In a walking exoskeleton this arm joins the left end of the crossbeam to the left hip drive. Datum: middle of the crossbeam, x to the wearer's right, y up the back, z rearward.

- Beam end: flat face at z = -20. A 10 mm pivot dowel stands 10 mm out of it at x = -246, y = 0. Two M8 bolts at y = ±19 reach 13 mm past the face. The arm tilts a few degrees on the dowel before they are tightened.
- The beam end's housing leaves an opening from x = -225 to -265.
- Hip axis: parallel to x through y = -53, z = -170. Keep 66 mm away from it.
- The drive's socket points from that axis at 57° from +y towards +z. Its gap runs from x = -238 to -251, is 48.2 mm wide and ends 106 mm from the axis. Two 10 mm shoulder screws cross it 83 mm out, 28 mm apart. The gap's side at x = -238 is the drive's hub. A groove along the middle of it, 9.4 mm wide, 7 mm deep and open at the socket's end, takes the leg's cable on into the drive.
- The leg's cable, 5 × 7.5 mm, and its plug, 21 mm long with its socket, must be housed.
- Load: 120 N m about the hip axis. 60 a year.

The arm is an angled bracket milled from 7075-T6, 30 mm thick, so that it fits the 40 mm opening with room to tilt.

Its lower end is thinned to a tongue of 12.8 mm, which leaves 0.1 mm on each face of the 13 mm gap. The hip's 120 N m passes through two reamed holes 28 mm apart, 4.3 kN each. That is 33 MPa of bearing pressure. At the tongue's root, 48 × 12.8 mm, the same torque gives 24 MPa in bending.

The foot is 90 mm tall against the beam end. It has a 10.1 mm bore for the pivot and two M8 threads 15 mm deep, which take the bolts' 13 mm.

A pocket 27 mm deep houses the plug and leaves a 3 mm wall that carries its socket. A groove 9.4 mm wide leads the cable from the pocket onto the tongue's face. Two M3 threads hold a lid over the pocket. All cuts are reached from the two sides and the foot's face.

CAD program (CadQuery, mm):

```python
"""Hip arm left."""

import math
import cadquery as cq

LEG_X = 241
BACK_LEAN = 9
HIP_ARM_ANGLE = 48
HIP_DROP, HIP_AHEAD = 53, 170  # from the middle of the crossbeam, along and square to the back
WIDTH = 62
CABLE_WAY = 9.4
SOCKET_FROM = 69
SOCKET_TO = 106
TENON_W = 48
TENON_Z, LAP_Z = 21, 34
TENON_PLAY = 0.1  # on each face: a tenon is 12.8 thick, and the gap between hub and cheek 13 +-0.1
SOCKET_BOLTS = [(-83, -14), (-83, 14)]
SHOULDER_D = 10
END_FRONT = -20
TILT_X, TILT_BOLT, ARM_X, ARM_T = 246, 19, 231, 30
ARM_LID_SCREWS, ARM_FLOOR, LEG_SOCKET_Z = [(36, -52), (-4, -67)], 3, -41
PITCH = {2.5: 0.45, 3: 0.5, 4: 0.7, 5: 0.8, 6: 1, 8: 1.25, 12: 1, 16: 1.5}  # fine from M12


def turn(point, angle):
    c, s = math.cos(math.radians(angle)), math.sin(math.radians(angle))
    return point[0] * c - point[1] * s, point[0] * s + point[1] * c


def side(x):
    return cq.Workplane("YZ", origin=(x, 0, 0))


def outline(x, *corners):
    """A closed outline at x through corners (y, z) or (y, z, radius)."""
    sketch = side(x)
    for i, here in enumerate(corners):
        before, after = corners[i - 1], corners[(i + 1) % len(corners)]
        p, r = cq.Vector(*here[:2]), here[2] if len(here) > 2 else 0
        a, b = (cq.Vector(*before[:2]) - p).normalized(), (cq.Vector(*after[:2]) - p).normalized()
        half = a.getAngle(b) / 2
        start, end = p + a * (r / math.tan(half)), p + b * (r / math.tan(half))
        sketch = sketch.lineTo(start.x, start.y) if i else sketch.moveTo(start.x, start.y)
        if r:
            middle = p + (a + b).normalized() * (r / math.sin(half) - r)
            sketch = sketch.threePointArc((middle.x, middle.y), (end.x, end.y))
    return sketch.close()


def tapped(part, plane, d, depth, spots):
    """A blind thread, with the core drilled on past it."""
    part = part.copyWorkplane(plane).pushPoints(spots).hole(d, depth)
    return part.copyWorkplane(plane).pushPoints(spots).hole(d - PITCH[d], depth + 1.6 * PITCH[d])


def on_hip_arm(along, across, *radius):
    """(y, z) on the back of a point measured from the hip's axis along and across its arm."""
    y, z = turn((along, across), HIP_ARM_ANGLE + BACK_LEAN)
    return (y - HIP_DROP, z - HIP_AHEAD, *radius)


def hip_arm_outline():
    half, neck = TENON_W / 2, SOCKET_TO + 5
    return outline(
        ARM_X,
        (46, END_FRONT, 1),
        on_hip_arm(neck + 8, -half - 6, 5),
        on_hip_arm(neck, -half, 8),
        on_hip_arm(SOCKET_FROM, -half, 1),
        on_hip_arm(SOCKET_FROM, half, 1),
        on_hip_arm(neck + 3, half, 8),
        (-44, -32, 10),
        (-44, END_FRONT, 1),
    )


def make_hip_arm_right():
    outer, face = ARM_X + ARM_T, LEG_X + WIDTH / 2
    inner_lap, outer_lap = face - LAP_Z + TENON_PLAY, face - TENON_Z - TENON_PLAY
    lap = [on_hip_arm(r, n) for r, n in ((60, -40), (SOCKET_TO + 0.3, -40), (SOCKET_TO + 0.3, 40), (60, 40))]
    bolts = [on_hip_arm(-x, y) for x, y in SOCKET_BOLTS]
    part = (
        hip_arm_outline().extrude(ARM_T)
        .cut(outline(ARM_X, *lap).extrude(inner_lap - ARM_X))
        .cut(outline(outer_lap, *lap).extrude(outer - outer_lap))
        .cut(side(ARM_X).pushPoints(bolts).circle(SHOULDER_D / 2).extrude(ARM_T))
    )

    # Room for the leg's plug, and the cable's way
    room = outline(ARM_X, (-10, -30, 4.2), (10, -30, 4.2), (10, -42, 2), (31, -42, 5), (29, -81, 5), (-10, -56, 5))
    part = (
        part.cut(room.extrude(ARM_T - ARM_FLOOR))
        .cut(side(ARM_X).center(0, LEG_SOCKET_Z).slot2D(6 + 9, 9, 90).extrude(ARM_T))
        .cut(
            side(ARM_X)
            .center(*on_hip_arm(SOCKET_TO + 10, 0))
            .slot2D(30 + CABLE_WAY, CABLE_WAY, HIP_ARM_ANGLE + BACK_LEAN)
            .extrude(inner_lap - ARM_X)
        )
    )

    inside = cq.Workplane("ZY", origin=(ARM_X, 0, 0))
    front = cq.Workplane("XY", origin=(TILT_X, 0, END_FRONT))
    part = tapped(part, inside, 3, 7, [(z, y) for y, z in ARM_LID_SCREWS])
    part = tapped(part, front, 8, 15, [(0, -TILT_BOLT), (0, TILT_BOLT)])
    # A fitting bore with its lead-in
    return part.copyWorkplane(front).pushPoints([(0, 0)]).cskHole(10.1, 10.1 + 2 * 0.4, 90, 10.5)


result = make_hip_arm_right().mirror("YZ")
```
